A heavy caster swivels under a steel plate. The part wanted here holds its bearings. Heights are from the plate's underside, upward positive, on the swivel axis.

- Plate: 25 thick, with a 140.6 mm hole and four M16 screws from above on a 176 mm circle.
- Two tapered roller bearings, 70 x 110 x 31, back to back. The lower one's cone back is at -16, the upper one's at +95, where a locknut bears on it. A hook spanner must reach that nut.
- Below the lower bearing, a seal 90 x 110 x 10.
- A rubber cap pushes over the top: 130 mm seat, 12 long.
- The fork's top turns at -30.
- The floor pushes up with 41 kN, 150 mm off the axis.
- An M6 grease nipple, reached from the side above the plate.
- 240 a year, wet and dusty.

The load's offset gives 6.2 kN m, which the bearings take as a couple, so their two seats must share one axis. I turn the housing from C45 tube and grind both 110 mm seats in one holding, for a press fit. Between them the bore drops to 98 mm and leaves a 6 mm shoulder for each outer ring. The lower seat runs on down to take the seal.

A flange of 210 mm, 27 thick, bears up against the plate, so the weight doesn't hang on screws. The load lies 45 mm outside the flange's edge. That leaves 1.9 kN m to the screws, or about 6 kN at most on one of them.

The flange's underside clears the fork by 3 mm. The rim ends at +94, 1 mm below the nut's face, so the spanner gets in. Grease enters at +45, between the bearings.

The part in build123d (millimetres):

```python
"""Swivel housing. Heights here are from the floor: the plate's underside, zero in the brief, is at ROCKER_Z = 370."""

import math
from build123d import *

BEARING_33014 = (70, 110, 31)
ROCKER_Z = 370
LOWER_BEARING_Z = 354
UPPER_BEARING_Z = 465
HOUSING_Z, HOUSING_D, HOUSING_FLANGE, HOUSING_PCD, NIPPLE_Z = 343, 140, 210, 176, 415
HOUSING_TOP = UPPER_BEARING_Z - 1  # the locknut stands clear of the rim, for its hook spanner
DUST_CAP = (130, 34, 12)  # seat, height, length of the seat
TAP_DRILL = {4: 3.3, 5: 4.2, 6: 5, 8: 6.8, 10: 8.5, 12: 10.2, 16: 14, 20: 17.5}
NIPPLE_THREAD = 7
DOWN = (Align.CENTER, Align.CENTER, Align.MAX)


def circle_of(diameter, count=4, start=45):
    return [(diameter / 2 * math.cos(a), diameter / 2 * math.sin(a)) for a in (math.radians(start + k * 360 / count) for k in range(count))]


def outline(points, plane=Plane.XY):
    """A polygon. A third number at a corner chamfers it, or rounds it if negative."""
    with BuildSketch() as sketch:
        Polygon(*[p[:2] for p in points], align=None)
        for x, y, size in (p for p in points if len(p) > 2):
            corner = sketch.vertices().sort_by_distance((x, y, 0))[0]
            chamfer(corner, size) if size > 0 else fillet(corner, -size)
    face = sketch.face()
    return plane * (face if face.normal_at().Z > 0 else -face)


def half_section(points):
    """The half section of a round piece, from (diameter, z) corners."""
    return outline([(p[0] / 2, *p[1:]) for p in points], Plane.XZ)


SWIVEL_SEAT = BEARING_33014[1] - 0.05
SWIVEL_ROOM = 98
CAP_SEAT_Z = HOUSING_TOP - DUST_CAP[2]

seat, width = SWIVEL_SEAT, BEARING_33014[2]
with BuildPart() as housing:
    revolve(half_section([(seat, HOUSING_Z, 0.5), (HOUSING_FLANGE, HOUSING_Z, 1), (HOUSING_FLANGE, ROCKER_Z, 1), (HOUSING_D, ROCKER_Z), (HOUSING_D, CAP_SEAT_Z, 1), (DUST_CAP[0], CAP_SEAT_Z),
                          (DUST_CAP[0], HOUSING_TOP, 1), (seat, HOUSING_TOP, 1), (seat, UPPER_BEARING_Z - width), (SWIVEL_ROOM, UPPER_BEARING_Z - width),
                          (SWIVEL_ROOM, LOWER_BEARING_Z + width), (seat, LOWER_BEARING_Z + width)]), Axis.Z)
    with Locations((0, 0, ROCKER_Z)), Locations(*circle_of(HOUSING_PCD)):
        Hole(16 / 2)
    with Locations(Plane((0, -HOUSING_D / 2, NIPPLE_Z), z_dir=(0, -1, 0))):
        Cylinder(6 / 2, NIPPLE_THREAD, align=DOWN, mode=Mode.SUBTRACT)
        Cylinder(TAP_DRILL[6] / 2, HOUSING_D / 2, align=DOWN, mode=Mode.SUBTRACT)

result = housing.part
```
